The forearm of a robot must roll at least 185° each way and then stop. A fixed stop can't do that, so a loose piece is to travel between a screw head and the ends of an arc-shaped way. 300 a year.

Datum: the roll axis, and the flange face on which the screw heads sit.
- Eight M3 heads, Ø5.5, stand on a 56 mm circle. Seven reach 3 mm up. The eighth is raised, from 4 to 7 mm, and does the pushing.
- The way is in the forearm opposite: mouth at 7.5 mm, floor at 12.5 mm. Its centre line has a radius of 28.5 mm and spans 172°, plus round ends 5.9 mm wide. Its inner side is open to a fixed Ø50 body.
- Nothing else holds the piece in. It must pass the seven low heads without catching.
- Peak torque 19 N m. Grease and wear dust are present.

The push is 19 / 0.028 = 680 N, on a piece under 6 mm wide, so I mill it from C45.

It has a long foot and a short lug. The foot spans 100° of the way, which leaves 72° of travel, and its length resists tipping when the lug is pushed. At 4 mm high it stays in the way and lets the raised head pass 1 to 1.5 mm clear, as the slider has 12.5 − 9 − 3 = 0.5 mm of play along the axis.

The lug spans 36° and is 9 mm high in all. It meets nearly the full height of the raised head, and its top runs up to 0.5 mm above the low heads, which keep the slider in. With the round ends, lug and head block about 59°. The turn is then 360 − 59 + 72 = 373°, or about 187° each way.

A lead-in round the lug's top, 1 mm deep at 30°, lifts it onto each low head. The width of 5.7 mm leaves 0.1 mm to the way's outer wall. Inward, where the way is open, the slider can shift 0.65 mm, until it meets the fixed body.

The model, in build123d:

```python
"""Stop slider. Ends the forearm's roll (J4) beyond half a turn each way: one raised screw of the reducer meets its lug, and pushes it to the end of its way in the forearm.
The heads of the other screws keep it in.
The roll axis is z. z = 0 is the face of the foot that lies on the floor of the way, and z points toward the flange face, 12.5 mm from that floor."""

import math
from build123d import *

Z = Vector(0, 0, 1)
SLIDER_R, SLIDER_WAY, SLIDER_DEPTH, SLIDER_SPACER = 28.5, 6, 5, 4  # J4 stop: radius, nominal width (milled 0.1 less) and depth of the slider's way, and the spacer under the raised screw
SLIDER_ARC = 100
SLIDER_LUG = 36


def slider_outline(arc, width, plane=Plane.XY):
    with BuildSketch(plane) as outline:
        with BuildLine():
            middle = CenterArc((0, 0), SLIDER_R, -arc / 2, arc)
        SlotArc(middle, width)
    return outline.sketch.face()


SLIDER_W = SLIDER_WAY - 0.3
SLIDER_FOOT = SLIDER_DEPTH - 1
SLIDER_H = SLIDER_DEPTH + SLIDER_SPACER
SLIDER_RAMP, SLIDER_RAMP_ANGLE = 1, 30  # lead-in round the top of the lug, which rides onto the screw heads: depth, and slope to the top

with BuildPart() as slider:
    extrude(slider_outline(SLIDER_ARC, SLIDER_W), amount=SLIDER_FOOT, dir=Z)
    extrude(slider_outline(SLIDER_LUG, SLIDER_W), amount=SLIDER_H, dir=Z)
    top = slider.faces().sort_by(Axis.Z)[-1]
    chamfer(top.edges(), SLIDER_RAMP / math.tan(math.radians(SLIDER_RAMP_ANGLE)), SLIDER_RAMP, reference=top)

result = slider.part
```
